A robot lifts racks of 1,000 kg on four screws, which must not be pushed sideways. Four posts guide the moving frame instead. This is one of them; 800 are needed a year. Heights count from the top of the base plate it stands on.

- The base has a round seat, 20 mm across and 10 mm deep, with an M8 screw from below.
- A socket with a 25.02 mm bore holds the post up to 76.5 mm.
- A linear ball bushing for 25 mm shafts, 59 mm long, runs between 76.5 and 197.5 mm.
- A stop plate is screwed on top with M8, with its underside at 197.5 mm.
- Side load in an emergency stop: 320 N per post, at the bushing.
- Dry halls, some dust, no regular greasing.

Balls run straight on this surface, so it has to be hard and ground. Bought shafting of 25 mm comes that way, and only the ends need work.

With the bushing at the top, its middle is 90 mm above the socket. 320 N × 90 mm = 29 N·m gives 19 MPa, and the post bends by about 0.02 mm, so the diameter is ample.

I turn a 19.98 mm pilot on the lower end, 9.5 mm long, so that the post rests on its shoulder and not on the bottom of the seat. That shoulder sets the height of the stop plate. The shaft stands 197.5 mm above it, with a 1 mm chamfer at the top to lead the bushing on. Both ends are tapped M8, 18 mm deep.

The part in FreeCAD (millimetres):

```python
"""Guide post."""

import FreeCAD as App
import Part
from FreeCAD import Vector

GROUND, BASE_T = 25, 5
FLOOR = GROUND + BASE_T
LEDGE_H = 25.5
OVERRUN = 1
LIFT_BASE_Z = FLOOR + LEDGE_H
PLATE_T = 20
LIFT_TOP = LIFT_BASE_Z + PLATE_T
GUIDE_D = 25
GUIDE_PILOT = 20
GUIDE_SEAT = 10
BUSHING_FLANGE_T = 8
BUSHING_SINK = 11
CARRIER_Z = 255
CARRIER_TOP = CARRIER_Z + PLATE_T
BUSHING_Z = CARRIER_TOP - BUSHING_SINK
GUIDE_TOP = BUSHING_Z + BUSHING_FLANGE_T + OVERRUN
PITCH = {3: 0.5, 4: 0.7, 5: 0.8, 6: 1, 8: 1.25, 10: 1.5}


def tapped(d, depth, place, direction):
    """A blind thread from a place into the material, with its run-out."""
    thread = Part.makeCylinder(d / 2, depth, place, direction)
    core = Part.makeCylinder(round(d - PITCH[d], 1) / 2, depth + 3 * PITCH[d], place, direction)
    return thread.fuse(core)


def chamfered(line):
    """A turned line of (diameter, z) from corners (diameter, z) or (diameter, z, chamfer); a line starts and ends on a face."""
    out = []
    for k, (d, z, *edge) in enumerate(line):
        if not edge:
            out.append((d, z))
            continue
        for other in (k - 1, k + 1):
            d1, z1 = line[other % len(line)][:2]
            out.append((d + 2 * edge[0] * ((d1 > d) - (d1 < d)), z + edge[0] * ((z1 > z) - (z1 < z))))
    return out


def turned(line):
    """The half section of a round piece about z."""
    points = [Vector(d / 2, 0, z) for d, z in chamfered(line)]
    return Part.Face(Part.makePolygon(points + points[:1]))


GUIDE_L, GUIDE_TAP = GUIDE_TOP - LIFT_TOP, 18
GUIDE_LINE = [(0, 0.5 - GUIDE_SEAT), (GUIDE_PILOT - 0.02, 0.5 - GUIDE_SEAT, 1), (GUIDE_PILOT - 0.02, 0), (GUIDE_D, 0), (GUIDE_D, GUIDE_L, 1), (0, GUIDE_L)]


def make_guide_post():
    post = turned(GUIDE_LINE).revolve(Vector(0, 0, 0), Vector(0, 0, 1), 360)
    post = post.cut(tapped(8, GUIDE_TAP, Vector(0, 0, GUIDE_L), Vector(0, 0, -1)))
    post = post.cut(tapped(8, GUIDE_TAP, Vector(0, 0, 0.5 - GUIDE_SEAT), Vector(0, 0, 1)))
    return post.removeSplitter()


result = make_guide_post()
Part.show(result)
```
